Task: the first moving link of a robot finger, a fork that a small motor turns and that carries the rest of the finger. All sizes in mm from the motor's axis (x), y along the finger.

The motor has a driven disc on one side and a free one on the other. Both are 16 across, with outer faces at x ±14.5 and four M2 threads on a 12 circle. The motor's case is 23 wide, and its front corners reach 13.2 from the axis. The fork turns from -15° to 95° and goes on from the front.

The next link has a flat foot that sits at y 17, held by four M2 screws at x ±9, z ±5.5. These must stand repeated removal.

The motor stalls at 1.0 N m, and the finger will be driven into things. Neighbouring fingers are 38 apart, so keep it under 36 wide. Dry room; 30 a year.

Under 36 mm of width leaves about 3 mm for each arm, and the load comes as knocks. I mill the fork from glass-filled nylon, since 30 a year would not pay for a mould.

The arms are 2.7 mm thick and stand 29.2 mm apart, 0.1 mm of play a side, which makes 34.6 mm overall. Counterbores leave 1.8 mm under each screw head. At stall the four screws of the driven disc carry 1.0 / (4 × 0.006) = 42 N each, or 12 MPa on the side of a hole.

The web is 2.5 mm thick, and its inner face lies 14.5 mm out, 1.3 mm clear of the motor's corners. Bevels of 1.8 mm stiffen the inside corners. Four 3 mm holes in the web take brass inserts for the screws that come out again.

A small rib in each arm stops on the disc's rim, so the holes line up as the fork is pushed on. The arm tips have a 0.4 mm lead-in.

The part in build123d (millimetres):

```python
"""Finger base frame."""

import math
from build123d import *

PLAY = 0.1
LEAD_IN = 0.4
RUN = 0.2  # between a horn or idler and its case
M2_CLEAR = 2.2
INSERT_WALL = 0.5
SERVO_W = 23
SERVO_HOLE_Y = (7.5, -22.5)
SERVO_HOLE_Z = 8
HORN_OUT = 3
HORN_FACE = SERVO_W / 2 + HORN_OUT
SMALL_HORN = (16, HORN_OUT - RUN, 12, 4, 2)
FRAME_REACH, FRAME_WEB, FRAME_ARM, FRAME_W = 17, 2.5, 2.7, 20
FRAME_GUSSET, FRAME_EDGE, FRAME_EYE = 1.8, 0.8, 6
FRAME_INNER = HORN_FACE + PLAY
FRAME_HALF, FRAME_UNDER, FRAME_HUB = FRAME_INNER + FRAME_ARM, FRAME_REACH - FRAME_WEB, SMALL_HORN[0] / 2
FRAME_TAPER = math.degrees(math.atan2(FRAME_W / 2, FRAME_UNDER) - math.asin(FRAME_HUB / math.hypot(FRAME_W / 2, FRAME_UNDER)))  # of an arm's edges
HORN_GRIP, HORN_BORE = 1.8, 4.8  # arm left under a horn screw, and its counterbore
STOP_H, STOP_W, STOP_FLANK, STOP_Y = 0.7, 2, 4.5, FRAME_HUB + PLAY / 2  # the rib in each arm that stops on the rim of a horn or idler
STOP_FOOT = STOP_W / 2 + math.sqrt(STOP_FLANK ** 2 - (STOP_FLANK - STOP_H) ** 2)
TIE_HOLE_Y, TIE_HOLE_Z = 11, 5
LINK_BOLT_X, LINK_BOLT_Z = 9, 5.5
SIDES = (1, -1)
DOWN = (Align.CENTER, Align.CENTER, Align.MAX)


def facing(point, way):
    """A place on a face, with z pointing out of it."""
    across = (0, 1, 0) if abs(way[0]) > 0.9 else (1, 0, 0)
    return Location(Plane(origin=point, x_dir=across, z_dir=way))


def lifted(places, z):
    return [place * Pos(0, 0, z) for place in places]


def round_of(diameter, count, start=0, step=None):
    return [Rot(0, 0, start + k * (step or 360 / count)) * Pos(diameter / 2, 0) for k in range(count)]


def bore(places, diameter, depth):
    with Locations(*places):
        Cylinder(diameter / 2, depth, align=DOWN, mode=Mode.SUBTRACT)


def screw_hole(seats, clear, grip, head, rise):
    """A clearance hole under each seat, and room for the head over it."""
    bore(seats, clear, grip)
    bore(lifted(seats, rise), head, rise)


def both(half):
    return (-half, half)


def spot(place, *point):
    return [round(v, 3) for v in (place * Pos(*point) if point else place).position]


def servo_holes(side, half=SERVO_W / 2, ys=SERVO_HOLE_Y, zs=both(SERVO_HOLE_Z)):
    return [facing((side * half, y, z), (side, 0, 0)) for y in ys for z in zs]


def on_axis(side, half):
    return facing((side * half, 0, 0), (side, 0, 0))


def horn_holes(size):
    return round_of(size[2], size[3])


FRAME_SEATS = [on_axis(side, FRAME_INNER + HORN_GRIP) * hole for side in SIDES for hole in horn_holes(SMALL_HORN)]


def link_bolts(y, way):
    return [facing((x, y, z), (0, way, 0)) for x in both(LINK_BOLT_X) for z in both(LINK_BOLT_Z)]


ARM_EDGE = Rot(-FRAME_TAPER, 0, 0) * Pos(0, 0, -FRAME_HUB)  # where an arm's back edge leaves its hub; y runs along that edge


def hinge_frame():
    with BuildPart() as frame:
        with BuildSketch(Plane.YZ):
            (_, y, z), half = spot(ARM_EDGE), FRAME_W / 2
            with BuildLine():
                Polyline((y, z), (FRAME_UNDER, -half), (FRAME_REACH, -half), (FRAME_REACH, half), (FRAME_UNDER, half), (y, -z))
                ThreePointArc((y, -z), (-FRAME_HUB, 0), (y, z))
            make_face()
        extrude(amount=FRAME_HALF, both=True)
        chamfer(frame.edges().filter_by(Axis.Z).group_by(Axis.Y)[-1], FRAME_EDGE)
        with BuildSketch() as gap:
            with Locations((0, FRAME_UNDER)):
                Rectangle(2 * FRAME_INNER, 2 * FRAME_REACH, align=(Align.CENTER, Align.MAX))
            chamfer(gap.vertices().group_by(Axis.Y)[-1], FRAME_GUSSET)
            with Locations(*[(x, -FRAME_HUB) for x in both(FRAME_INNER)]):  # lead-in at the arms' tips
                RegularPolygon(LEAD_IN, 4)
        extrude(amount=FRAME_W, both=True, mode=Mode.SUBTRACT)
        with BuildSketch(Plane.XZ.offset(-STOP_Y)):
            with GridLocations(2 * FRAME_INNER - STOP_H, 1, 2, 1):
                Rectangle(STOP_H, 2 * STOP_FOOT)
            with GridLocations(2 * (FRAME_INNER - STOP_FLANK), 2 * STOP_FOOT, 2, 2):
                Circle(STOP_FLANK, mode=Mode.SUBTRACT)
        extrude(amount=STOP_Y - FRAME_UNDER)
        screw_hole(FRAME_SEATS, M2_CLEAR, HORN_GRIP, HORN_BORE, FRAME_ARM)
        for side in SIDES:
            bore([on_axis(side, FRAME_HALF)], FRAME_EYE, FRAME_ARM)
            bore(servo_holes(side, FRAME_HALF, [TIE_HOLE_Y], both(TIE_HOLE_Z)), M2_CLEAR, FRAME_ARM)
    return frame.part


LINK_INSERTS = link_bolts(FRAME_REACH, 1)

with BuildPart() as frame:
    add(hinge_frame())
    bore(LINK_INSERTS, 2 + 2 * INSERT_WALL, FRAME_WEB)

result = frame.part
```
